Rocks can pass under the nose of a desert rover and strike the nuts that hold its arm. A guard ahead of them should take the blow and give way before the frame does. One is needed, and it should be quick to replace.

Distances are back from the front of the nose's frame, and down from the floor's underside, which is 285 mm above the ground. The floor's lip stands 10 mm further forward than the frame.

- Two frame beams above the floor, 90 mm either side of the centre line, take ST3.5 screws from below at 59 mm.
- A camera, 26 mm deep, fills the space from 19 to 45 mm.
- The arm's nuts and washers begin at 90 mm, on the beams' lines.
- Keep at least 200 mm above the ground.
- It should give way at well under 300 N.

It should be the weakest thing under the nose. I fold it from 1 mm 5052, which bends a long way before it cracks. The upright is 210 mm wide, so it covers both lines of nuts, and the guard is 74 mm high in all. It folds at the top bend at about 210 × 1² / 4 × 190 MPa = 10 N·m, which is 135 N at the lower edge.

That edge is 211 mm above the ground. A 13 mm foot, turned forward, stiffens it across the whole width.

The top flange is 27 mm long and points forward. It ends 3 mm behind the camera, and the upright stands 15 mm ahead of the nuts. Two 4 mm holes take the screws, so a bent guard comes off with a screwdriver. A new one is a laser blank with two folds.

The model, in FreeCAD:

```python
"""Stone guard. Hangs under the nose, ahead of the arm's nuts; against a rock it bends, and spares the frame.

Forward is -x. x = 0 is the upright's rear face, 75 mm back from the front of the nose's frame; z = 0 is the floor's underside.
GUARD_X and GUARD_SCREW_X are places on the rover, where the front of that frame is at x = -600; heights there count from the ground.
"""

import math

import FreeCAD as App
import Part
from FreeCAD import Vector

FLOOR_Z = 286
FLOOR_T = 1
FRONT_Y = 100  # half the width of the open nose
TUBE = 20
BELLY_Z = FLOOR_Z - FLOOR_T
BEAM_Y = FRONT_Y - TUBE / 2  # from the centre line to the middle of each frame beam
GUARD_X, GUARD_Z, GUARD_W, GUARD_FLANGE, GUARD_LIP = -525, 211, 210, 27, 12
SHEET_T, SHEET_R = 1, 1.5  # the sheet's thickness, and the inner radius of its bends
PASS = 4
GUARD_SCREW_X = GUARD_X - 16


def folded(path, thickness, radius):
    """The section of a sheet with square bends: path is one face, and the metal lies to its left."""
    points = [Vector(x, 0, z) for x, z in path]
    ways = [(b - a).normalize() for a, b in zip(points, points[1:])]
    left = [Vector(-w.z, 0, w.x) * thickness for w in ways]
    other = [p + shift for p, shift in zip(points, [left[0], *(a + b for a, b in zip(left, left[1:])), left[-1]])]
    turns_left = [a.x * b.z - a.z * b.x > 0 for a, b in zip(ways, ways[1:])]
    point_radii = [0, *(radius + thickness if turn else radius for turn in turns_left), 0]
    other_radii = [0, *(radius if turn else radius + thickness for turn in turns_left), 0]
    outline = points + other[::-1]
    radii = point_radii + other_radii[::-1]
    edges = []
    start = outline[0]
    for k in range(1, len(outline)):
        corner, r = outline[k], radii[k]
        if r == 0:
            edges.append(Part.LineSegment(start, corner).toShape())
            start = corner
            continue
        a = (corner - outline[k - 1]).normalize()
        b = (outline[k + 1] - corner).normalize()
        bend_start, bend_end = corner - a * r, corner + b * r
        middle = corner + (b - a) * (r * (1 - math.sqrt(0.5)))
        edges.append(Part.LineSegment(start, bend_start).toShape())
        edges.append(Part.Arc(bend_start, middle, bend_end).toShape())
        start = bend_end
    edges.append(Part.LineSegment(start, outline[0]).toShape())
    return Part.Face(Part.Wire(edges))


GUARD_SCREWS = [(GUARD_SCREW_X, side * BEAM_Y) for side in (-1, 1)]

drop = GUARD_Z - BELLY_Z
section = folded([(-GUARD_LIP - SHEET_T, drop), (0, drop), (0, 0), (-GUARD_FLANGE, 0)], SHEET_T, SHEET_R)
guard = section.translated(Vector(0, -GUARD_W / 2, 0)).extrude(Vector(0, GUARD_W, 0))
for x, y in GUARD_SCREWS:
    guard = guard.cut(Part.makeCylinder(PASS / 2, SHEET_T, Vector(x - GUARD_X, y, -SHEET_T)))

result = guard
Part.show(result)
```
